Two identical feet, 4,000 a year, hold an indoor switchboard of up to 300 kg to a substation floor, against a pull of 250 N on a lever about 1 m up. Taking the cabinet's middle, the foot's upright mounting face and the floor as datum, the front foot is held by M6 bolts at x ±204, ±233 and ±581, 27 above the floor, and the rear one by the outer two only, while each has M6 floor anchors at x ±567, 44 from the mounting face. The rear foot lies inside the cabinet, between side panels 1,182 apart, and the front one lies under doors that begin 46 above the floor; the floor may be damp.

One part must serve both ends, so it carries all six bolt holes and the rear foot leaves four empty. It is a channel in 2.5 mm galvanised sheet, laser-cut and folded, which needs no coating afterwards.

The base reaches 62 mm out from the mounting face, so the anchors at 44 mm have metal on both sides. Its outer corners are cut off by 8 mm. The upright is 42 mm high, 4 mm below the doors. A lip folded back 14 mm along its top stiffens the long edge and still leaves room for the bolt heads at 27 mm. The lip is folded first, while the sheet is still open.

Length is 1,174 mm, which leaves 4 mm at each side panel. The anchor holes are 10 mm for an M6 bolt, so the drilled floor may be 2 mm out in any direction; a large washer covers the hole.

The part in OpenSCAD (millimetres):

```openscad
// Foot.

$fn = 96;

FOOT_HALF = 587;
FOOT_OUT = 62;
FOOT_HIGH = 42;
FOOT_T = 2.5;
FOOT_BOLT_X = [581, 233, 204];  // corner post, outer partition, inner partition
FOOT_BOLT_Z = 27;
FOOT_SQUARES = [-551, -395, -238, -214, -72, 72, 197, 222, 395, 551];
ANCHOR = [567, -44];
CLEAR_6 = 6.6;

LIP = 9;      // straight part of the top flange
CORNER = 8;   // chamfer on the outer corners of the base
eps = 0.1;

function pair(x, y = 0) = [[-x, y], [x, y]];

// Area inside a bend radius r, open towards -y; x is the part's y, y its z.
module fold(r, out) {
    hull() {
        for (z = [2 * FOOT_T, FOOT_HIGH - 2 * FOOT_T])
            translate([-2 * FOOT_T, z]) circle(r);
        translate([-out, 2 * FOOT_T - r])
            square([1, FOOT_HIGH - 4 * FOOT_T + 2 * r]);
    }
}

// The folded sheet: base, web and top flange.
module section() {
    difference() {
        fold(2 * FOOT_T, FOOT_OUT);
        fold(FOOT_T, FOOT_OUT + 1);
        // the top flange is shorter than the base
        translate([-FOOT_OUT - 1, 2 * FOOT_T])
            square([FOOT_OUT + 1 - 2 * FOOT_T - LIP, FOOT_HIGH]);
    }
}

// Holes down through the base.
module base_holes(d, at) {
    for (p = at)
        translate([p[0], p[1], -eps])
            cylinder(d = d, h = FOOT_T + 2 * eps);
}

module corner_cut() {
    translate([0, 0, -eps])
        linear_extrude(FOOT_T + 2 * eps)
            polygon([
                [FOOT_HALF - CORNER - 1, -FOOT_OUT - 1],
                [FOOT_HALF + 1, -FOOT_OUT - 1],
                [FOOT_HALF + 1, CORNER - FOOT_OUT + 1]
            ]);
}

module foot() {
    difference() {
        rotate([90, 0, 90])
            linear_extrude(2 * FOOT_HALF, center = true)
                section();

        corner_cut();
        mirror([1, 0, 0]) corner_cut();

        for (s = [-1, 1], x = FOOT_BOLT_X)
            translate([s * x, eps, FOOT_BOLT_Z])
                rotate([90, 0, 0])
                    cylinder(d = CLEAR_6, h = FOOT_T + 2 * eps);

        for (x = FOOT_SQUARES)
            translate([x - 4, -FOOT_T - eps, 17 - 4])
                cube([8, FOOT_T + 2 * eps, 8]);

        base_holes(10, concat(pair(ANCHOR[0], ANCHOR[1]), pair(570, -20)));
        base_holes(6.5, concat(pair(580.5, -50), [[-271, -50], [194, -50]]));
    }
}

foot();
```
